We need the window panel for a toy quadcopter's round body. It spreads the light of one small lamp, 36 mm from the body's upright axis, along the belt.

Measure from that axis and from the joint between upper and lower shell (height 0). Each window runs from -6.5 to +7 mm. It is 54.4 mm wide, measured straight across, at the joint, and its sides close in by 3° each toward both edges. The shells are 1 mm thick, with an outer radius of 47 mm at the joint, and lean inward by 1° above and below it. Inside, ribs 20° to each side of the window's middle stop at a radius of 44.6 mm; they start 1.5 mm inside the window's upper and lower edges.

The panel is stood in the lower shell before the upper one closes, by hand and without tools. Fingers grip it when the craft is picked up. 400,000 a year.

The panel has to glow evenly and stay put without a fastener, so the two shells must trap it. Milky polystyrene, injection moulded, scatters the lamp's light through a 0.9 mm wall. It can't carry that light sideways, though: from one lamp, only 10 mm behind the panel's middle, the wall 13.5 mm to either side would get about a seventh of the middle's light, and the ends hardly any. As long as each window has only that one, the glow is not even. So, before the panel is made, the lamps' designer is asked for five lamps behind each window instead of one, 15° apart on the same 36 mm radius and facing outward. They sit on one flexible strip, which ends 1 mm past the middles of the outer two, because the arms' clamps stand right beside them, and the shells' designer is asked for a seat for each strip in the lower shell. Count the light by distance and slant, with 1 for what a lamp gives the wall straight before it. The middle then gets 1 + 2 x 0.2 + 2 x 0.02 = 1.44, and an end that nothing shades 0.77 + 0.09 + 0.01 = 0.87. So the wall gets over four fifths of the middle's light up to 3 mm from the ends, and three fifths at the very ends.

One weak spot stays. At nose and tail, posts for the shells' screws stand close behind the panel's ends and hide the outer lamps from up to the last 3 mm, which get only about a tenth of the middle's light. There the glow is not even, and no shape of this panel cures it. The shells' designer is asked whether all four windows can end 4 mm sooner on each side, which would make them 46.4 mm wide at the joint. The panel can follow only once the shells are changed: a narrower one would slide along the belt in today's window and leave a gap. So it is 54 mm wide at the joint, to fill the 54.4 mm window.

The face lies at 46.8 mm radius, just inside the shells' skin. Along the top and bottom a lip steps back to 45.7 mm and stands behind the rims: 0.9 mm at the lower one and 0.7 mm at the upper one, where 0.2 mm of play lets the shells close. The lips are 0.9 mm thick. Between the rims and the ribs they have about 0.2 mm of room on each side, so the panel can neither fall out nor be pushed in.

The ends follow the window's 3° lean with 0.2 mm to spare, which makes the panel widest at the joint. All steps face inward or outward, so it draws straight off along its middle radius without a slide.

CAD program (CadQuery, mm):

```python
"""Light panel."""

from math import radians, tan
import cadquery as cq

SHUT_DRAFT = 3  # edges of openings at which the halves of a mould shut on each other
SHUT_LEAN = tan(radians(SHUT_DRAFT))
BODY_R = 47
BELT_TOP, BELT_BOTTOM = 8.5, -8
WINDOW_HALF, WINDOW_TOP, WINDOW_BOTTOM = 27.2, 7, -6.5  # widest at the joint of dome and bowl
PANEL_R, PANEL_WALL, PANEL_LIP = 46.8, 0.9, 0.9
PLAY = 0.2  # between moulded pieces that slide or drop together


def both_sides(half):
    """The right half of an outline, closed by its mirror image."""
    return [*half, *((-y, z) for y, z in half[::-1])]


def window_half(z):
    return WINDOW_HALF - abs(z) * SHUT_LEAN


skin, lip = PANEL_R - PANEL_WALL, PANEL_R - 1.1
top, bottom = WINDOW_TOP - PLAY, WINDOW_BOTTOM

window = (
    cq.Workplane("YZ")
    .polyline(both_sides([(window_half(z) - PLAY, z) for z in (BELT_BOTTOM, 0, BELT_TOP)]))
    .close()
    .extrude(BODY_R)
)

# The lips sit behind the rims of dome and bowl
result = (
    cq.Workplane("YZ")
    .polyline([
        (PANEL_R, bottom), (PANEL_R, top), (lip, top), (lip, top + PANEL_LIP),
        (lip - PANEL_WALL, top + PANEL_LIP), (lip - PANEL_WALL, top - PANEL_WALL),
        (skin, top - PANEL_WALL), (skin, bottom + PANEL_WALL),
        (lip - PANEL_WALL, bottom + PANEL_WALL), (lip - PANEL_WALL, bottom - PANEL_LIP),
        (lip, bottom - PANEL_LIP), (lip, bottom),
    ])
    .close()
    .revolve(360, (0, 0, 0), (0, 1, 0))
    .intersect(window)
)
```
